A gripper's finger stays parallel because a crank and a pair of these bars carry it, one bar above the finger and one below on the same two screws. With two fingers that makes 80,000 bars a year.

What the bar has to do:
- Join two M3 screws at the crank's length, 31 mm between centres.
- Swing through 61° on both screws, greased, with as little play as a cheap joint allows.
- Give a seat to a 5.6 mm screw head or to a locknut 5.5 mm across flats.
- Carry 200 N of pull, the worst case if one bar of the pair takes it all.
- Pass the other finger's bar, whose base pivot is 10 mm away.
- Weigh little, and have no sharp rims: hands touch it.

Two bars share the same screws, so their hole spacing must match or the joint binds. That settles the making: stamp the blank from 2.5 mm 6061-T6, then drill both eyes and ream them to 3.03 mm in one jig.

The eyes are 6.8 mm across, just over the 6.35 mm corners of the locknut. Neighbouring eyes then keep 3.2 mm between them at the base.

Between the eyes the bar can be slim. At 3.3 mm wide, the full 200 N gives 200 / (3.3 x 2.5) = 24 MPa, a tenth of the alloy's yield. The corners where bar meets eye are rounded to 0.6 mm for the die, and the outer rims to 0.3 mm for the hand. The bar is the same either way up and either way round, so it can't be fitted wrongly.

CAD program (build123d, mm):

```python
"""Guide link."""

from build123d import *

PLATE_T = 2.5
BLANK_CORNER_R = 0.6
EDGE_R = 0.3  # the blanks' rims, rolled by the die and the tumbler
PIVOT_HOLE = 3.03  # reamed, so that the whole wall bears; runs greased on an M3 screw
CRANK_L = 31  # cranks and guide links alike
LINK_W, LINK_EYE = 3.3, 6.8


def rims(plate):
    """The outline's edges on both faces of a flat piece."""
    faces = plate.faces().sort_by(Axis.Z)
    return faces[0].outer_wire().edges() + faces[-1].outer_wire().edges()


eyes = [(0, 0), (CRANK_L, 0)]
with BuildPart() as link:
    with BuildSketch() as bar:
        Rectangle(CRANK_L, LINK_W, align=(Align.MIN, Align.CENTER))
        with Locations(*eyes):
            Circle(LINK_EYE / 2)
        fillet(bar.vertices().filter_by(lambda v: abs(v.Y) > LINK_W / 4), BLANK_CORNER_R)
    extrude(amount=PLATE_T)
    fillet(rims(link), EDGE_R)
    with Locations(*eyes):
        Hole(PIVOT_HOLE / 2)

result = link.part
```
